The front end of a leather bellows needs a stiff frame, so that it can be clamped light-tight behind a camera's lens panel. Make 1,000 a year.

Datum is the lens axis, seen from the front. The bellows' mouth is an octagon inside, 50.1 wide and 52.1 high, with 8.7 mm corners. Its two halves overlap by 8 mm. The overlap adds 0.45 mm inside, at the bottom from the centre to the right and at the top from the centre to the left. The leather ends in a flat cuff 2 mm long.

The shutter's 32 mm threaded spigot passes through the panel and stands 4.5 mm out behind it. A clamp ring, 40 mm across, screws on from behind and needs at least 2.2 mm of that length. Frame and bellows rise and shift with the panel. Stray light inside would spoil pictures.

The frame is a flat plate that the cuff is glued round, with the clamp ring pressing it straight against the panel. No separate fixing is needed.

It is 2 mm thick: the glue gets the cuff's full length, and 2.5 mm of spigot remains for the ring. The outline is the mouth's octagon. Where the leather is doubled, the edge is set back 0.45 mm, over 9.5 mm of length, at the bottom right and the top left. Without these recesses the lap would bulge and could leave a gap beside it.

The hole is 32.2 mm, which clears the spigot by 0.1 mm all round. The ring bears on a band almost 4 mm wide, and at least 5 mm of plate stands outside it.

The material is 5052 aluminium sheet. One laser cut gives the whole shape, and black anodising keeps reflections down.

CAD program (CadQuery, mm):

```python
"""Bellows frame."""

from math import sqrt
import cadquery as cq

CUFF = 2
BELLOWS_T = 0.3
LAP = 8
BELLOWS_FRONT = (25.5, 26.5, 9)
MOUNT_D = 32


def octagon(w, h, c):
    return [(w, h - c), (w - c, h), (c - w, h), (-w, h - c), (-w, c - h), (c - w, -h), (w - c, -h), (w, c - h)]


PLY = 1.5 * BELLOWS_T  # the leather, measured across its slanted flanks

w, h, c = BELLOWS_FRONT

frame = (
    cq.Workplane("XY")
    .polyline(octagon(w - PLY, h - PLY, c - PLY * (2 - sqrt(2))))
    .close()
    .moveTo(0, 0)
    .circle(MOUNT_D / 2 + 0.1)
    .extrude(-CUFF)
)

# room for the laps
laps = (
    cq.Workplane("XY")
    .pushPoints([(side * (LAP - 0.5) / 2, side * (PLY - h)) for side in (1, -1)])
    .rect(LAP + 1.5, 2 * PLY)
    .extrude(-CUFF)
)

result = frame.cut(laps)
```
